Please design the removable front cover of a gas abatement cabinet. A technician takes it off to change the igniters, and one person must be able to handle it.

The frame behind it is 813 mm long and 356 mm high, of 25 mm square tube all round. Measured from mid-length and from the unit's underside, its M4 threads are at x = ±131.3 and ±394 at heights of 12.5 and 343.5 mm, and at x = ±394 at 178 mm. They are drilled after the frame is welded.

A safety switch cuts the fuel when the cover is off. Its plunger bears on the inside at x = 28, 42 mm up, and is pressed in when the cover lies on the frame. Behind the cover are 115 V mains wiring and 7 kV ignition leads, so it must be earthed: a wire from the frame, long enough to draw the cover off, ends in an M4 ring for a stud on the inside at x = −300, 305 mm up. Two warning labels, up to 128 mm wide and 180 mm high together, go on the outside near the middle. The plant's draught holds the cabinet less than 100 Pa below the room, and the air inside reaches about 40 °C. Quantity: 100 a year.

A plain flat sheet with one earth stud does this job. The frame backs every edge, so folds would add work and no useful stiffness. Suction is slight: 100 Pa × 0.81 × 0.35 m = 28 N over the whole face.

I cut it by laser from 1.5 mm DC01 and powder coat it. It weighs 810 × 350 × 1.5 × 7.85 × 10⁻⁶ = 3.3 kg, which one person can hold while starting the screws.

At 810 × 350 mm it stays 1.5 mm inside the frame at each end and 3 mm at top and bottom, yet still laps the 25 mm tubes well. The corners have a 2 mm radius.

Ten 5 mm holes match the frame's threads. They give an M4 screw 0.5 mm of play all round, for the spread of a welded frame. There is no other opening: the switch's plunger needs solid metal, and the labels need a smooth face.

The earth wire's ring goes on a stainless M4 x 12 stud on the inner face, at x = −300, 305 mm up. The powder coat insulates the cover from the frame, so without this stud a loose live wire inside could make it live. The stud is welded on by capacitor discharge, which hardly marks the outer face. This is done before the cover is coated, and the stud is then masked so that the ring meets bare metal.

The model, in CadQuery:

```python
"""Service panel, drawn flat: y is the height over the unit's underside, and z = 0 is the inner face."""

import cadquery as cq

LENGTH, HEIGHT = 813, 356
TUBE = 25
SHEET = 1.5
PANEL_HOLE = 5  # wide for M4, over a frame that is drilled after welding
END_X = LENGTH / 2
RAIL_X = END_X - TUBE / 2
LOW_Z, MID_Z, HIGH_Z = TUBE / 2, HEIGHT / 2, HEIGHT - TUBE / 2
PANEL_LONG = 810
PANEL_HIGH = 350
PANEL_R = 2
EARTH_AT = (-300, 305)  # the earth stud on the inner face
STUD_D, STUD_LONG = 4, 12  # M4, welded on before coating and masked from the powder
STUD_FLANGE_D, STUD_FLANGE = 5.5, 0.8
SIDE_SCREW_X = [RAIL_X * k / 3 for k in (-3, -1, 1, 3)]
SIDE_SCREWS = [(x, z) for z in (LOW_Z, HIGH_Z) for x in SIDE_SCREW_X] + [(-RAIL_X, MID_Z), (RAIL_X, MID_Z)]

t = SHEET

panel = (
    cq.Workplane("XY")
    .center(0, MID_Z)
    .rect(PANEL_LONG, PANEL_HIGH)
    .extrude(t)
    .edges("|Z")
    .fillet(PANEL_R)
)
screw_holes = cq.Workplane("XY").pushPoints(SIDE_SCREWS).circle(PANEL_HOLE / 2).extrude(t)

stud_flange = cq.Workplane("XY").center(*EARTH_AT).circle(STUD_FLANGE_D / 2).extrude(-STUD_FLANGE)
earth_stud = cq.Workplane("XY").center(*EARTH_AT).circle(STUD_D / 2).extrude(-STUD_LONG).union(stud_flange)

result = panel.cut(screw_holes).union(earth_stud)
```
